This duct collects air from the four suction zones of a cutting table and leads it to one blower.

Datum: the middle of its length, on its axis.
- Four branches leave upward at -1,150, -450, 450 and 1,150 mm. One leaves sideways at -565 mm, towards the blower, which is on the right as seen from the duct's negative end. Each has a way of 44 mm.
- Branch fittings are bought as saddles, 100 mm long, for standard pipe of 90 or 110 mm. End caps overlap the pipe by 30 mm.
- Two clamps at -800 and 800 mm carry it.
- Any number of zones may be open at once, and the duct must not throttle them.
- Suction is 0.2 bar, with air at room temperature and some paper dust.
- The table's ends limit the duct to 2,600 mm.
- Needed: 60 a year.

All the air leaves through the one 44 mm branch to the blower, 1,520 mm², so that is the duct's narrowest place. In a 110 mm pipe with a 4.2 mm wall, 8,100 mm², the air moves at a fifth of the branch's speed, and far zones draw nearly as well as near ones. A 90 mm pipe would also do, but I take the larger for its lower loss.

PVC pressure pipe is light, and saddles and caps are cemented to it without threads or seals. Suction could only flatten it. With E = 3,000 MPa it would buckle at about 4.5 bar, and it sees 0.2.

The length follows from the fittings. The outer saddles end at 1,200 mm and the caps reach 30 mm inward, so a pipe of 2,480 mm leaves 10 mm between them. The work is one saw cut at each end and five 44 mm holes through one wall: four in a row on top, and one at the side at -565 mm.

CAD program (CadQuery, mm):

```python
"""Manifold."""

import math
import cadquery as cq

BED_L = 2800
SHELF_Y = (450, 800)
ZONES = 4
ZONE_L = BED_L / ZONES
ZONE_Y = [(k - (ZONES - 1) / 2) * ZONE_L for k in range(ZONES)]
PORT_OFFSET = 100
BRANCH_D = 44
PORT_Y = [y + math.copysign(PORT_OFFSET, y) for y in ZONE_Y]
MANIFOLD_D = 110
MANIFOLD_WALL = 4.2
MANIFOLD_L = 2480
BLOWER_Y = -sum(SHELF_Y) / 2
INLET_Y = 60

part = (
    cq.Workplane("YZ")
    .circle(MANIFOLD_D / 2)
    .circle(MANIFOLD_D / 2 - MANIFOLD_WALL)
    .extrude(MANIFOLD_L / 2, both=True)
)

ports = (
    cq.Workplane("XY", origin=(0, 0, MANIFOLD_D / 2))
    .pushPoints([(y, 0) for y in PORT_Y])
    .circle(BRANCH_D / 2)
    .extrude(-20)
)
inlet = (
    cq.Workplane("XZ", origin=(BLOWER_Y + INLET_Y, -MANIFOLD_D / 2, 0))
    .circle(BRANCH_D / 2)
    .extrude(-20)
)

result = part.cut(ports).cut(inlet)
```
